About 50 spray guns a year are to hang on a robot's standard tool face, ISO 9409-1-50-4-M6. Your part goes between that face and the gun's bracket.

Origin in the middle of the tool face, z away from the robot. The face is 63 across, with a 31.5 recess 6.2 deep, four M6 threads 8 deep on a 50 circle at 45° and every 90°, and a 6 mm dowel hole, 6.2 deep, at x = −25.

The bracket is a plate 10 thick that stands on edge at z = 12. Its middle plane is x = −7.5, and its edge has M4 threads, 10 deep, at y = −20, 0 and 20. Your part must go on and come off with the bracket already attached.

A braked wrist can load the joint with 41 N m. Disinfectant drifts over it. No special tooling.

Two screw patterns have to share a small round face, one from each side. A 6061-T6 disc, 63 across and 12 thick, matches the tool face and fills the height to the bracket. It is turned, drilled from both sides and anodised against the disinfectant.

A 31.47 spigot, 4 long, centres it in the recess, and a reamed 6 mm hole holds a pressed-in dowel that enters the face's own hole, so the gun always returns at the same angle.

The four M6 screws go in from the gun's side, in counterbores that leave 5.5 mm under the heads. M6 × 12 then reaches 6.5 mm into the 8 mm threads. Two of the 10 mm heads pass the attached bracket by only 0.18 mm, and the bracket has 0.25 mm of play in its 4.5 mm screw holes. It must be pushed toward +x while its own screws are tightened, which leaves the heads 0.43 mm; two dowels then keep it there.

The three M4 screws for the bracket go in from the robot's side. Their heads sit in counterbores 4.5 mm deep, so they stay captive once the disc is mounted, and the bracket comes off with it. With 7.5 mm left under the heads, M4 × 16 enters the bracket by 8.5 mm.

About z, the M4 screws alone would miss the 41 N m. At some 3.5 kN each and a friction of 0.15, the outer two M4 screws grip with 2 × 3500 × 0.15 × 0.02 = 21 N m; beyond that the bracket turns by the play in its holes. So two 4 × 20 dowels pin it at x = −7.5, y = ±10. Their holes are reamed through the anodised disc and 8 mm into the bracket while the two are screwed together, and the dowels are pressed in from the robot's side until they lie 4 mm below the spigot's end. Even without friction they take 41 / 0.02 = 2050 N each. That is 2050 / 12.6 = 163 MPa of shear in a dowel and, on average, 2050 / (4 × 8) = 64 MPa on its hole in the bracket, which steel and aluminium bear, so the joint holds the 41 N m. The bracket's designer is asked to allow for the two holes, 4 mm wide and 8 mm deep, in its edge.

The part in build123d (millimetres):

```python
"""Gun adapter. On the ISO 9409-1-50-4-M6 face."""

from math import hypot
from build123d import *

FIT = 0.03
DIAGONALS = (45, 135, 225, 315)
REGISTER = 63
RECESS = 31.5
TOOL_PCD = 50
TOOL_DOWEL = 6
CLEAR = {2: 2.4, 2.5: 2.9, 3: 3.4, 4: 4.5, 5: 5.5, 6: 6.6, 8: 9}
HEAD_ROOM = {3: 6, 4: 7.5, 6: 11}
UP = (Align.CENTER, Align.CENTER, Align.MIN)
CUT = Mode.SUBTRACT
FLIP = Rot(180, 0, 0)
SPINE_T = 5
ADAPTER_T, ADAPTER_GRIP, ADAPTER_DOWEL = 12, 5.5, 6.3
LUG_T = 10
LUG_THREADS = (-20, 0, 20)
LUG_DOWEL, LUG_DOWELS = 4, (-10, 10)  # they take the torque about z


def spun(angle):
    return Rot(0, 0, angle)


def around(r, angles, z=0):
    return [spun(a) * Pos(r, 0, z) for a in angles]


def corners(profile):
    """(radius, z) of a closed turned profile, given as (diameter, z) or (diameter, z, chamfer)."""
    out = []
    for before, here, after in zip(profile[-1:] + profile[:-1], profile, profile[1:] + profile[:1]):
        r, z = here[0] / 2, here[1]
        if len(here) == 2:
            out.append((r, z))
            continue
        for other in (before, after):
            dr, dz = other[0] / 2 - r, other[1] - z
            out.append((r + here[2] * dr / hypot(dr, dz), z + here[2] * dz / hypot(dr, dz)))
    return out


def half_section(profile):
    with BuildSketch(Plane.XZ) as section:
        Polygon(*corners(profile), align=None)
    return section.sketch


def turned(profile):
    with BuildPart() as piece:
        revolve(half_section(profile), Axis.Z)
    return piece.part


def reamed(d, deep):
    """A blind reamed hole below z = 0; the drill goes a little deeper."""
    drill, end = d - 0.2, -deep - 0.6
    return turned([(0, end - 0.3 * drill), (drill, end), (drill, -deep), (d, -deep), (d, 0), (0, 0)])


def adapter_profile():
    return [(0, -4), (RECESS - FIT, -4, 0.5), (RECESS - FIT, 0), (REGISTER, 0, 0.5), (REGISTER, ADAPTER_T, 0.5), (0, ADAPTER_T)]


def lug_heads():
    return [Pos(-(SPINE_T + LUG_T) / 2, y, 4.5) * FLIP for y in LUG_THREADS]


with BuildPart() as adapter:
    revolve(half_section(adapter_profile()), Axis.Z)
    with Locations(around(TOOL_PCD / 2, DIAGONALS, ADAPTER_T)):
        CounterBoreHole(CLEAR[6] / 2, HEAD_ROOM[6] / 2, ADAPTER_T - ADAPTER_GRIP)
    with Locations(lug_heads()):
        Hole(CLEAR[4] / 2)
        Cylinder(HEAD_ROOM[4] / 2, ADAPTER_T, align=UP, mode=CUT)
    with Locations([Pos(-(SPINE_T + LUG_T) / 2, y, 0) for y in LUG_DOWELS]):  # reamed with the bracket screwed on
        Hole(LUG_DOWEL / 2)
    with Locations(Pos(-TOOL_PCD / 2, 0, 0) * FLIP):
        add(reamed(TOOL_DOWEL, ADAPTER_DOWEL), mode=CUT)

result = adapter.part
```
